This gear turns an upright 2 mm steel rod, which carries a light coloured drum in a toy's head. The rod is knurled where the gear sits.

- Datum: the rod's axis and its foot, in mm.
- It is driven by a 10-tooth pinion: module 0.5, 20°, profile shifted by +0.4 module. The pinion's axis is 11.6 away, its teeth run from height 10 to 13.5, and the rod must turn 3.6 times slower.
- On the pinion's axis is a wheel 18.75 across, at heights 8 to 10.
- Another wheel, 18.75 across and 11 from the rod, fills heights 5 to 7. A pinion 6.24 across stands on it, up to height 10.5, and its 2 mm shaft goes on up past the gear.
- A fixed boss comes within 9.55 of the rod's axis.
- A lid closes the case at height 14.
- Torque under 2 mN m at 14 rpm; greased; 100,000 a year.

A ratio of 3.6 on 10 teeth asks for 36 teeth. Acetal, injection moulded, runs quietly on other moulded gears with a little grease. The load is slight: 2 mN m at 9 mm radius is 0.2 N on a tooth, so a 2 mm face is ample.

The profile is shifted by −0.25 module to suit the 11.6 centres. Its tips then reach 9.4 from the axis, just inside the fixed boss at 9.55.

A 2 mm face alone would grip the rod poorly and wobble. Hubs above and below bring the 1.95 bore to 5.35 long. The lower hub is 4 across, because the wheel on the pinion's axis comes within 2.2 of the rod's axis. It ends at 8.5, above the second wheel. The upper hub stops 0.15 under the lid and keeps the gear from rising.

The model, in CadQuery:

```python
"""Drum gear.

The origin is on the rod's axis at the underside of the teeth, 11 above the rod's foot; the lower hub hangs below it.
FIRST_GEAR_Z, LEVELS and LID_Z are heights over the ground, which is 23 below the rod's foot."""

import math
import cadquery as cq

LEAST_DRAFT = 0.6  # degrees, on the lower hub
LEAD_IN = 0.3  # at the bore's upper mouth, which goes over the rod's foot first
MODULE = 0.5
WHEEL_TEETH = 36
BACKLASH = 0.06
WHEEL_SHIFT, ADDENDUM = -0.25, 1.24  # in modules; the teeth still overlap with the bores pushed apart
WHEEL_FACE = 2
GEAR_STEP = 3
FIRST_GEAR_Z = 25
PRESSED_D = 1.95
GEAR_BOSS_D = 4
DRUM_GEAR_HUB = 2.5
LID_Z = 37
LEVELS = [FIRST_GEAR_Z + k * GEAR_STEP for k in range(4)]


def polar(r, angle):
    return r * math.cos(angle), r * math.sin(angle)


PRESSURE = math.radians(20)


def half_tooth(count, shift, r):
    """Half the angle that an involute tooth covers at radius r."""
    pitch = MODULE * count / 2
    roll = math.acos(min(pitch * math.cos(PRESSURE) / r, 1))
    return (math.pi / 2 + 2 * shift * math.tan(PRESSURE)) / count - BACKLASH / (2 * pitch) + math.tan(PRESSURE) - PRESSURE - math.tan(roll) + roll


def toothed(count, flank):
    """A gear's outline from one flank: (radius, half angle) at the root, the base, between and the tip, of which the last three lie on an arc."""
    outline = cq.Workplane("XY")
    for k in range(count):
        turn = 2 * math.pi * k / count
        root, base, middle, tip = [polar(r, turn - a) for r, a in flank]
        outline = outline.lineTo(*root) if k else outline.moveTo(*root)
        outline = outline.lineTo(*base).threePointArc(middle, tip)
        root, base, middle, tip = [polar(r, turn + a) for r, a in flank]
        outline = outline.lineTo(*tip).threePointArc(middle, base).lineTo(*root)
    return outline.close()


def spur(count, shift):
    pitch = MODULE * count / 2
    root, base, tip = pitch - MODULE * (1.25 - shift), pitch * math.cos(PRESSURE), pitch + MODULE * min(1 + shift, ADDENDUM)
    return toothed(count, [(r, half_tooth(count, shift, r)) for r in (root, base, (2 * base + tip) / 3, tip)])


top = LID_Z - LEVELS[3] - 0.15
hub_end = GEAR_BOSS_D / 2 - DRUM_GEAR_HUB * math.tan(math.radians(LEAST_DRAFT))

hub = (
    cq.Workplane("XZ")
    .polyline([(0, -DRUM_GEAR_HUB), (hub_end, -DRUM_GEAR_HUB), (GEAR_BOSS_D / 2, 0), (GEAR_BOSS_D / 2, top), (0, top)])
    .close()
    .revolve(360, (0, 0, 0), (0, 1, 0))
)

result = (
    spur(WHEEL_TEETH, WHEEL_SHIFT)
    .extrude(WHEEL_FACE)
    .union(hub)
    .faces(">Z")
    .workplane(origin=(0, 0, top))
    .hole(PRESSED_D)
    .faces(">Z")
    .edges(cq.selectors.RadiusNthSelector(0))
    .chamfer(LEAD_IN)
)
```
